Two lifting chains run over sprockets at the top of a pallet dispenser's cabinet. One weight hangs across both free ends to keep them taut, and travels opposite to the carriage.

Datum: centre of the weight, y rearward.

- Pull wanted: at least 250 N on each chain.
- Chain lugs: 30 mm square bars, welded to the weight's ends at x = ±955, centred at y = 0, z = 20.
- Guide shoes: 70 mm wide, 130 mm high, against the rear at y = 15, centred at x = ±925. Each is held by two M8 × 45 screws at x = ±910, z = ±45; shoe and washer take up 31.6 mm of their length.
- Room: the carriage passes at y = −35; a gearmotor hangs 92 mm above the centre at the top of travel.
- It is lowered in from above by crane.
- Thirty a year.

The lugs fix the length at 1,910 mm and the shoes put the rear face at y = 15. With its centre in the chains' plane it is 30 mm thick, which leaves the height to make the weight. One steel plate of 140 × 30 mm gives 1,910 × 140 × 30 mm, less its holes, or about 62 kg. Half of it pulls 304 N on each chain.

The plate passes 20 mm behind the carriage and stays 22 mm below the gearmotor. Solid S235, flame-cut in one piece, needs no casting mould and no stack of loose weights to bolt together.

Four tapped M8 holes take the shoes' screws, which enter by 13 mm. They are masked for coating. Two 50 mm holes at x = ±500 take the crane's hooks. They lie 15 mm above the centre, so the plate hangs upright while it is lowered into its guides.

The part in FreeCAD (millimetres):

```python
"""Counterweight."""

import FreeCAD as App
import Part
from FreeCAD import Vector

SIDES = (-1, 1)
BRACE_X = 955
WEIGHT_T = 30
WEIGHT_H = 140
SHOE_X = 925
SHOE_SCREWS = [(-15, -45), (-15, 45)]


def circles(d, points):
    return [
        Part.makeCylinder(d / 2, WEIGHT_T + 2, Vector(x, -WEIGHT_T / 2 - 1, z), Vector(0, 1, 0))
        for x, z in points
    ]


p = Part.makeBox(
    2 * BRACE_X, WEIGHT_T, WEIGHT_H, Vector(-BRACE_X, -WEIGHT_T / 2, -WEIGHT_H / 2)
)
holes = circles(8, [(s * (SHOE_X + x), z) for s in SIDES for x, z in SHOE_SCREWS])
holes += circles(50, [(s * 500, 15) for s in SIDES])  # lifting eyes
p = p.cut(holes)

result = p
Part.show(result)
```
